Two air-jet valves have to be held beyond the rim of a 350 mm disc and aimed at right angles to each other. From the disc's centre and top, their axes stand at (168, 142), blowing along +x, and (142, 168), blowing along +y. Each has a 26 × 23 mm foot with two M3 screws from above, in 3.2 mm holes (seen along the jet, one is 8.5 mm behind the axis and 7.5 mm to the left, the other 8.5 mm ahead and 7.5 mm to the right), and an inlet 8 mm in diameter and 16.5 mm long running straight back, 7.5 mm above the foot. A guard screws up under each valve with two M3 screws, on the jet's line, 6 mm behind the valve's axis and 8 mm ahead of it. On the 45° diagonal the disc offers 3 mm dowels at radii 140 and 171 mm, standing 3 mm proud, and M3 screws at 142 and 166 mm, 7.5 mm to each side. A circuit board's holder ends at radius 132 mm. Each valve set weighs 0.12 kg and each jet pushes 0.7 N. Make four a year.

At equal heights the two inlets would run into each other at (142, 142). I stand one valve on a 14 mm plinth and the other on a 5 mm one. The 9 mm step lets the 8 mm inlets cross with 1 mm between them, and 5 mm is still enough for a 4 mm M3 insert.

Aim matters more than strength. One dowel sits in a round 3.1 mm hole and the other in a slot along the diagonal, so print shrinkage can't bind them. With 0.1 mm of play over 31 mm, the bracket points true within 0.2°. Each valve can still turn by 0.5° on its own screws, which have 0.2 mm of play over 22.7 mm. The plinth is as long and wide as the foot, so hold a straightedge along the outer sides of both while you tighten the screws.

The arm is 30 mm wide with a 4.4 mm web. Three ribs rise to 7.5 mm and run out towards the plinths. I print it flat in PETG, so that the layers run along the arm and the valves' weight doesn't pull them apart.

The part in build123d (millimetres):

```python
"""Thruster bracket. The disc's centre is on the z axis and its top at z = 40."""

import math
from build123d import *

CLEAR = {2.5: 2.9, 3: 3.4, 4: 4.5, 5: 5.5, 6: 6.6}
INSERT_M3 = (4, 4)
BASE_TOP = 40
VALVE_OUT, THRUST_ARM = 168, 142
PLINTHS = (14, 5)  # the valves that blow along x stand high, those along y low, so that their inlets cross one over the other
VALVE_L = 26
VALVE_W = 23
VALVE_H = 18
VALVE_SCREWS = [(-8.5, 7.5), (8.5, -7.5)]
ARM_ROOT, ARM_HALF_W, ARM_T, ARM_BOSS_T, ARM_RIB = 135, 15, 4.4, 5, (2.5, 7.5)
ARM_SCREWS = [(r, y) for r in (142, 166) for y in (-7.5, 7.5)]
ARM_DOWELS = (140, 171)
DOWEL_SEAT = (4.2, 3.1)
DOWEL_DEPTH = 3.2
GUARD_SCREWS = [(-6, 0), (8, 0)]
CUT = Mode.SUBTRACT
UP = (Align.CENTER, Align.CENTER, Align.MIN)


def about(width, middle=0):
    """The span of that width."""
    return (middle - width / 2, middle + width / 2)


def turn(point, angle):
    """A point of the plan, turned about z."""
    c, s = math.cos(math.radians(angle)), math.sin(math.radians(angle))
    return (point[0] * c - point[1] * s, point[0] * s + point[1] * c)


def both_sides(half):
    """A closed outline from its half on the plus side."""
    return [*half, *[(a, -b) for a, b in reversed(half) if b]]


def posts(d, points, span, mode=Mode.ADD):
    with Locations(*[(x, y, min(span)) for x, y in points]):
        Cylinder(d / 2, abs(span[1] - span[0]), align=UP, mode=mode)


def holes(d, points, span):
    posts(d, points, span, CUT)


def prism(plane, outline, span, radius=0, mode=Mode.ADD):
    with BuildSketch(plane.offset(span[0])) as section:
        Polygon(*outline, align=None)
        if radius:
            fillet(section.vertices(), radius)
    extrude(section.sketch, amount=span[1] - span[0], dir=plane.z_dir, mode=mode)


VALVE_PAIR = [Pos(VALVE_OUT, THRUST_ARM, BASE_TOP), Pos(THRUST_ARM, VALVE_OUT, BASE_TOP) * Rot(0, 0, 90)]  # under the plinths
ARM_HOLES = [turn(p, 45) for p in ARM_SCREWS]
ARM_DOWEL_HOLES = [turn((r, 0), 45) for r in ARM_DOWELS]
plinths = PLINTHS

front, back, side, edge = VALVE_OUT + VALVE_L / 2, VALVE_OUT - VALVE_L / 2, THRUST_ARM - VALVE_W / 2, THRUST_ARM + VALVE_W / 2
half = [(back, side), (front, side), (front, edge)]
arm_end, nose = turn((back, side), -45)[0], turn((front, edge), -45)[0]
web_top, rib_top, top = BASE_TOP + ARM_T, BASE_TOP + ARM_RIB[1], BASE_TOP + max(plinths)
seats = [foot * Pos(0, 0, high) for foot, high in zip(VALVE_PAIR, plinths)]
with BuildPart() as bracket:
    prism(Plane.XY, [*half, *[(y, x) for x, y in reversed(half)]], (BASE_TOP, web_top))
    prism(Plane.XY, [turn(p, 45) for p in both_sides([(ARM_ROOT, ARM_HALF_W - 4), (ARM_ROOT + 4, ARM_HALF_W), (arm_end + 2, ARM_HALF_W)])], (BASE_TOP, web_top))
    posts(8, ARM_HOLES, (BASE_TOP, BASE_TOP + ARM_BOSS_T))
    rise = [(arm_end - 18, rib_top), (ARM_ROOT + 6, web_top + 0.5), (ARM_ROOT + 6, BASE_TOP)]
    for y in about(2 * ARM_HALF_W - ARM_RIB[0]):  # side ribs, into the plinths
        prism(Plane.XZ.rotated((0, 0, 45)), [*rise, (arm_end + 8, BASE_TOP), (arm_end + 8, rib_top)], about(ARM_RIB[0], y))
    prism(Plane.XZ.rotated((0, 0, 45)), [*rise, (nose, BASE_TOP), (nose, web_top), (nose - 10, rib_top)], about(ARM_RIB[0]))  # middle rib, out to the nose
    for foot, high in zip(VALVE_PAIR, plinths):
        with Locations(foot):
            Box(VALVE_L, VALVE_W, high, align=UP)
    with Locations(*seats):
        Box(VALVE_L + 1, VALVE_W + 1, VALVE_H, align=UP, mode=CUT)
    holes(CLEAR[3], ARM_HOLES, (BASE_TOP, top))
    with BuildSketch(Plane.XY.offset(BASE_TOP)):  # a hole places it and a slot aims it
        with Locations(ARM_DOWEL_HOLES[0]):
            Circle(DOWEL_SEAT[1] / 2)
        with Locations(ARM_DOWEL_HOLES[1]):
            SlotOverall(*DOWEL_SEAT, rotation=45)
    extrude(amount=DOWEL_DEPTH, mode=CUT)
    chamfer(bracket.edges(Select.LAST).group_by(Axis.Z)[0], 0.5)
    with Locations(*VALVE_PAIR):  # for inserts
        holes(INSERT_M3[0], [*VALVE_SCREWS, *GUARD_SCREWS], (0, max(plinths)))

result = bracket.part
```
